- Anchors the socket half of a side-release buckle to a padded calf cuff.
- Datum: the cuff's outer front corner, an upright bend of 14 mm radius through 47°.
- The buckle's bar is 4 mm wide and stands 17 mm beyond the corner, toward the front of the shin. Its slot takes 38 mm webbing, and the buckle is 8.5 mm thick.
- Behind the corner, the cuff's flat outer side is free for sewing over 29 mm.
- Pull: an elastic cord draws the leg harness up and back with 345 N, 27° off the shin. That is 157 N rearward, shared by the cuff's two sides: about 80 N here.
- Mud, rain, kneeling.
- 600 a year.

About 80 N has to pass from a buckle bar into soft cloth, round a corner. I double a piece of 38 × 1.5 mm polyester webbing round the bar, so both plies share the pull and the loop can't draw out.

The strap starts on the cuff's side, rounds the corner, goes up through the slot and over the bar, and comes back on top of itself. Both plies end 28 mm behind the corner, inside the 29 mm of free cloth, where one block of stitches holds both to the cuff. Sewing on the flat side keeps the stitches out of the bend.

The cut length comes to about 108 mm. It is hot-cut, so the ends are sealed and need no hem, which would add thickness where the strap is sewn to the cuff's side.

The part in CadQuery (millimetres):

```python
"""Cuff fixed strap.

x runs rearward, y along the shin and z outward, from an origin inside the cuff.
The cuff's outer front corner, where its two flats would meet, is at x = -19, z = 58.
"""

import math
import cadquery as cq

WEBBING = 1.5
WIDE = 38
FOLD = 2.3  # tightest fold of webbing, at mid thickness
PLY = WEBBING + 0.1  # from one ply of a doubled strap to the next
SHIN_SIDE = 58
CUFF = [(-74, -32, 0), (-64, -72, 40), (74, -72, 62), (78, SHIN_SIDE, 55), (-19, SHIN_SIDE, 14), (-80, -8, 20), (-74.2, -31.2, 0)]
WIDE_BUCKLE = dict(h=8.5, socket=41, slot=4, bar=4)  # side-release buckle 38 mm


def lifted(corners, lift):
    """The corners of a track that runs lift further to the right."""
    points = [cq.Vector(x, y) for x, y, _ in corners]
    rights = [(b - a).normalized().cross(cq.Vector(0, 0, 1)) for a, b in zip(points, points[1:])]
    moved = []
    for point, before, after, (_, _, radius) in zip(points, rights[:1] + rights, rights + rights[-1:], corners):
        point += (before + after) * (lift / (1 + before.dot(after)))
        moved.append((point.x, point.y, radius and radius + lift * math.copysign(1, before.cross(after).z)))
    return moved


def lying(plane, points):
    """Folds (x, z, radius) of a strap whose width lies along the frame's y."""
    at = [plane.toWorldCoords((x, 0, z)) for x, z, _ in points]
    return [(p.x, p.z, radius) for p, (_, _, radius) in zip(at, points)]


def strap(nodes, width, t=WEBBING):
    """Webbing that runs through the nodes."""
    outline = lifted(nodes, t / 2) + lifted(nodes, -t / 2)[::-1]
    points = [cq.Vector(x, z) for x, z, _ in outline]
    profile = cq.Workplane("XZ").moveTo(points[0].x, points[0].y)
    for a, point, b, (_, _, radius) in zip(points, points[1:], points[2:], outline[1:]):
        before, after = (point - a).normalized(), (b - point).normalized()
        setback = radius * math.tan(before.getAngle(after) / 2) if radius else 0
        start, end = point - before * setback, point + after * setback
        profile = profile.lineTo(start.x, start.y)
        if radius:
            profile = profile.tangentArcPoint((end.x, end.y), relative=False)
    return profile.lineTo(points[-1].x, points[-1].y).close().extrude(width / 2, both=True)


def round_socket(b):
    """The fixed strap round the bar of a buckle's socket."""
    slot, low, high = b["bar"] + b["slot"] / 2 - b["socket"], -WEBBING / 2, b["h"] - 0.6
    return [(slot, low, FOLD), (slot, high, FOLD), (-b["socket"] - 1.5, high, FOLD), (-b["socket"] - 5, low + PLY, FOLD)]


CUFF_FRONT = cq.Vector(CUFF[5][0] - CUFF[4][0], 0, CUFF[5][1] - CUFF[4][1]).normalized()
CUFF_OUT = cq.Vector(0, 1, 0).cross(CUFF_FRONT)
CUFF_BUCKLE_FRAME = cq.Plane(
    cq.Vector(CUFF[4][0], 0, CUFF[4][1]) + CUFF_FRONT * (WIDE_BUCKLE["socket"] + 15) + CUFF_OUT * WEBBING,
    CUFF_FRONT,
    CUFF_OUT,
)


def cuff_fixed_strap():
    under, over = (lifted(CUFF, lift)[4] for lift in (WEBBING / 2, WEBBING / 2 + PLY))
    loop = lying(CUFF_BUCKLE_FRAME, round_socket(WIDE_BUCKLE))
    return strap([(under[0] + 28, under[1], 0), under] + loop + [over, (over[0] + 28, over[1], 0)], WIDE)


result = cuff_fixed_strap()
```
